This part sits between the shaft and the magnets of an eight-pole servo motor. It carries the torque and closes the magnets' flux path.

- Datum: motor axis, with z = 0 on the face of the shaft's 56 mm collar, z running rearward.
- Shaft seat: 50.06 mm diameter from z = 0 to 155.5, with a 0.8 mm fillet at the collar.
- Magnets: 24 bonded arcs of 49 mm inner radius, between z = 3 and 153.
- A ring 3 mm thick with a 69.94 mm bore closes each end of the magnets, at z = 0 to 3 and 153 to 156.
- Torque 100 N m, reversing; up to 3000 rpm. The rotor is balanced, so the part should add no unbalance of its own.
- 6,000 a year.

The magnets' field stands still in the rotor, so the core can be solid steel instead of laminations. I turn it from thick-walled S355 tube, which wastes little metal in the bore.

A key would unbalance it, so it is shrunk on. The 50 mm bore has 0.06 mm of interference, which presses with about 93 MPa. Over 154 mm, at a friction of 0.1, that holds 93 × π × 50 × 154 × 0.1 × 25 mm = 5,600 N m, far above the peak. Hoop stress at the bore is about 160 MPa, within S355's yield. A 1 mm chamfer at each mouth clears the shaft's fillet.

The outside is 97.8 mm, leaving 0.1 mm for glue under the magnets. Spigots of 70 mm, 3 mm long, take the end rings with a press fit. Both ends are alike, so the core can't be fitted the wrong way round.

CAD program (CadQuery, mm):

```python
"""Rotor core. z = 0 lies on the shaft's collar, as in the brief, but here z runs forward: the core reaches back to z = -156."""

import cadquery as cq

LEAD_IN = 0.5
LAMINATION_T = 0.5
LAMINATIONS = 300
STACK_L = LAMINATION_T * LAMINATIONS
STACK_FRONT_Z = -38
STACK_REAR_Z = STACK_FRONT_Z - STACK_L
CORE_D, CORE_BORE, CORE_SPIGOT_D = 97.8, 50, 70
RING_T = 3


def half_section(points):
    """A section through (radius, z), to revolve about Z."""
    return cq.Workplane("XZ").polyline(points).close()


CORE_FRONT_Z, CORE_REAR_Z = STACK_FRONT_Z + RING_T, STACK_REAR_Z - RING_T
CORE_L = CORE_FRONT_Z - CORE_REAR_Z
CORE_END = [
    (CORE_SPIGOT_D / 2 - LEAD_IN, 0),
    (CORE_SPIGOT_D / 2, -LEAD_IN),
    (CORE_SPIGOT_D / 2, -RING_T),
    (CORE_D / 2 - LEAD_IN, -RING_T),
    (CORE_D / 2, -RING_T - LEAD_IN),
]
CORE_MOUTH = [(CORE_BORE / 2 + 1, 0), (CORE_BORE / 2, -1)]

half = CORE_MOUTH[::-1] + CORE_END
core = half_section(half + [(r, -CORE_L - z) for r, z in half[::-1]]).revolve(360, (0, 0, 0), (0, 1, 0))

result = core
```
